The vacuum chamber's door hangs on two hinges, one 400 mm above the other. Please design their fixed half.

Datum is the middle of the upright pin axis, 47 mm in front of the chamber's flange. The flange is 25 mm aluminium and can be tapped from the front. It ends 25 mm outward of the axis; the door's edge is 28.5 mm inward.

The door's arm has an eye of 15 mm radius, 54 mm high over its bushes. At 110 degrees its flat heel, 16 mm from the axis, must land on your part and stop the door.

The pin is 11.94 mm thick and drops in from above. It has an 18 mm head and a 10 mm neck, 6 mm wide, centred 8 mm below the head. It mustn't climb out.

The door is estimated at 43 kg, centred 395 mm from the axis; venting adds 200 N outward at each hinge. Indoor use; 80 a year.

Alignment matters more here than strength. The door weighs 420 N, and one bracket may carry all of it. An ear 30 mm wide and 16 mm thick then sees 5 MPa at its root (420 x 16 / (30 x 16² / 6)). Side loads bend it less, across its 30 mm.

So the bracket is a one-piece fork, milled from 6061-T6 bar, with both ears reamed in line at 12 mm.  It is anodised.

The ears stand 54.3 mm apart, which gives the arm 0.3 mm of play. Between them the web ends 16 mm from the axis, where the heel lands.

Two M8 screws hold the foot, 53 mm above and below the middle. There a key goes straight in past the ears. An M5 thread through the upper ear, 8 mm below its top, meets the pin's neck.

The foot is 44 mm wide: 6.5 mm short of the door's edge and 3 mm inside the flange's.

The model, in OpenSCAD:

```openscad
// Hinge bracket. About its pin.

$fn = 96;

eps = 0.01;
M8_CLEAR = 9;
M8_SINK = 15;
FACE_Y = 820;
LEAD_IN = 0.8;
DOOR_T = 32;
DOOR_Y = FACE_Y + DOOR_T;
HINGE_EYE = 15;
HINGE_PIN = 12;
HINGE_Y = DOOR_Y + HINGE_EYE;
ARM_H = 50;
BUSH_COLLAR = 2;
EAR_T = 16;
EAR_HOLE = 5;
EAR_GAP = 0.3;  // extra room under the upper ear
BRACKET_SCREW = 53;
EAR_Z = ARM_H / 2 + BUSH_COLLAR;
BRACKET_W = 44;
BRACKET_H = 130;
BRACKET_SINK = 10;

HINGE_WEB = HINGE_EYE + 1;  // from the pin to the bracket's web, on which the arm's heel stops

foot = FACE_Y - HINGE_Y;

module web() {
    translate([-BRACKET_W / 2, foot, -BRACKET_H / 2])
        cube([BRACKET_W, -HINGE_WEB - foot, BRACKET_H]);
}

module ear(bottom, top) {
    translate([0, 0, bottom])
        linear_extrude(top - bottom) {
            circle(HINGE_EYE);
            translate([-HINGE_EYE, -HINGE_WEB - eps])
                square([2 * HINGE_EYE, HINGE_WEB + eps]);
        }
}

// A cone at the mouth of a bore, which opens upwards.
module lead_in(d, wide = LEAD_IN) {
    translate([0, 0, -wide])
        cylinder(h = wide + eps, r1 = d / 2, r2 = d / 2 + wide + eps);
}

// A screw hole down -y from the web's face.
module counterbore() {
    rotate([90, 0, 0]) {
        translate([0, 0, -eps])
            cylinder(h = -foot, d = M8_CLEAR);
        translate([0, 0, -eps])
            cylinder(h = BRACKET_SINK + eps, d = M8_SINK);
    }
}

difference() {
    union() {
        web();
        ear(-EAR_Z - EAR_T, -EAR_Z);
        ear(EAR_Z + EAR_GAP, EAR_Z + EAR_T);
    }

    cylinder(h = BRACKET_H, d = HINGE_PIN, center = true);
    translate([0, 0, EAR_Z + EAR_T])
        lead_in(HINGE_PIN);

    translate([0, 0, EAR_Z + EAR_T / 2])
        rotate([0, 90, 0])
            cylinder(h = HINGE_EYE + eps, d = EAR_HOLE);

    for (side = [-1, 1])
        translate([0, -HINGE_WEB, side * BRACKET_SCREW])
            counterbore();
}
```
